A palletizer's turning head needs a fixed reference angle. An M18 x 1 proximity switch, lying level, looks toward the turning axis at a steel flag on the head. This part holds the switch under a fixed deck. The switch's axis is 45 mm below the deck's underside, and its face stands 520 mm from the turning axis, with the 100 mm body running outward from there. The head's lid turns 58 mm below the switch's axis. The only loads are the switch's weight and a tug on its cable. It works in dust and light vibration. Six a year.

The load is trivial, so the part only has to place the switch and stay clear of the lid. It is a flat tab of 8 mm S235, laser-cut and welded by its straight top edge to the deck. It needs no bend and no screws of its own.

The tab is 50 mm wide and ends in a half circle of 25 mm radius about the switch. Its lowest point is therefore 58 - 25 = 33 mm above the turning lid.

The hole is drilled and tapped M18 x 1 in a jig. The switch screws in until its gap to the flag is right, and one nut locks it. The 8 mm thickness gives eight turns of thread. The tab is painted with the deck.

The part in CadQuery (millimetres):

```python
"""Home tab."""

import cadquery as cq

SENSOR_D = 18
GIRDER = 120
GIRDER_Z = 2110
DECK_T = 15
DECK_TOP = GIRDER_Z - GIRDER / 2
HOME_Z = 1990
HOME_TAB_W = 50
HOME_TAB_T = 8


def make_home_tab():
    """Hangs from the deck and holds the turn's home switch at its origin."""
    r = HOME_TAB_W / 2
    top = DECK_TOP - DECK_T - HOME_Z
    return (
        cq.Workplane("XY")
        .moveTo(r, 0)
        .lineTo(r, top)
        .lineTo(-r, top)
        .lineTo(-r, 0)
        .threePointArc((0, -r), (r, 0))
        .close()
        .moveTo(0, 0)
        .circle(SENSOR_D / 2)
        .extrude(HOME_TAB_T / 2, both=True)
    )


result = make_home_tab()
```
